An open resistor bank hangs between two of these plates, one at each end of a pair of tie rods. The plate also fixes the bank to its rails. Datum: the plate's centre, on the face towards the bank.

- Tie rods pass at x = ±147 mm, y = 0. Each is centred by an insulating collar with a step 20.4 mm across and 1.6 mm high that enters the plate. Faces 30 mm across bear on both sides, with 4 kN.
- Rod ends stand 22.5 mm out from the datum face and must lie at least 5 mm inside the plate's outer edge, as another bank may stand against it.
- M12 mounting bolts run along y, at x = ±134 mm, front and rear; the rails stray by 2 mm.
- One M6 x 25 earth bolt, clear of the live coils, which end at x = ±110 mm.
- Room: 380 x 220 mm.
- Each plate carries half of 20 kg. Dusty indoor air.
- 4,000 a year.

The plate needs a flat face for the rods and two upright faces for the mounting bolts, so a channel does both jobs, and its flanges stiffen the web. I cut it by laser from 1.9 mm galvanised steel and fold it twice; 4,000 a year hardly justifies a die for a part 340 mm long.

The sheet is thicker than the collar's 1.6 mm step, so the clamp force goes through the web and not through the step. The rod holes are 21 mm, 0.3 mm clear all round.

Flanges 30 mm deep leave the rod ends 7.5 mm inside their edge, and the 25 mm earth bolt 5 mm. The mounting slots are 18 x 13 mm, which lets an M12 bolt move 3 mm either way along the rail. Their centres lie 13 mm from the flange's edge, well clear of the bend. The earth hole sits at x = 135, y = 55 mm, 25 mm beyond the coils' end. Upper flange corners are rounded to 2 mm, and the cut edges of outline and slots are broken by 0.25 mm.

The model, in CadQuery:

```python
"""End plate."""

import cadquery as cq

THICK = 1.9
CORNER = 2
EDGE_BREAK = 0.25  # the plate is too long for the tumbler: its cut edges are brushed off at the bench
END_L, END_W, END_FLANGE = 340, 195, 30
SLOT_L, SLOT_W, SLOT_X, SLOT_EDGE = 18, 13, 134, 13  # for M12 mounting bolts
ROD_X = 147
WEB_HOLE = 21
EARTH_X, EARTH_Y = 135, 55  # an M6 earth bolt in each end plate, beyond the coils' end
BOLT_HOLE = 6.6


def channel(length, width, depth, t):
    """U section along x: the web's outer face on z = 0, the flanges up."""
    outer = (
        cq.Workplane("XY")
        .box(length, width, depth, centered=(True, True, False))
        .edges("|X and <Z")
        .fillet(2 * t)
    )
    inner = (
        cq.Workplane("XY", origin=(0, 0, t))
        .box(length, width - 2 * t, depth, centered=(True, True, False))
        .edges("|X and <Z")
        .fillet(t)
    )
    return outer.cut(inner)


def is_cut_edge(edge):
    """Both sides of every cut: not the edges across the sheet, nor the bend lines."""
    return all(abs(edge.Length() - length) > 0.001 for length in (THICK, END_L))


slots = (
    cq.Workplane("XZ")
    .pushPoints([(x, END_FLANGE - SLOT_EDGE) for x in (-SLOT_X, SLOT_X)])
    .slot2D(SLOT_L, SLOT_W)
    .extrude(END_W, both=True)
)
earth_hole = (
    cq.Workplane("XY")
    .center(EARTH_X, EARTH_Y)
    .circle(BOLT_HOLE / 2)
    .extrude(END_FLANGE, both=True)
)
rod_holes = (
    cq.Workplane("XY")
    .pushPoints([(-ROD_X, 0), (ROD_X, 0)])
    .circle(WEB_HOLE / 2)
    .extrude(END_FLANGE, both=True)
)

plate = (
    channel(END_L, END_W, END_FLANGE, THICK)
    .edges("|Y and >Z")
    .fillet(CORNER)
    .cut(slots)
    .edges()
    .filter(is_cut_edge)
    .chamfer(EDGE_BREAK)
    .cut(earth_hole)
    .cut(rod_holes)
)

result = plate
```
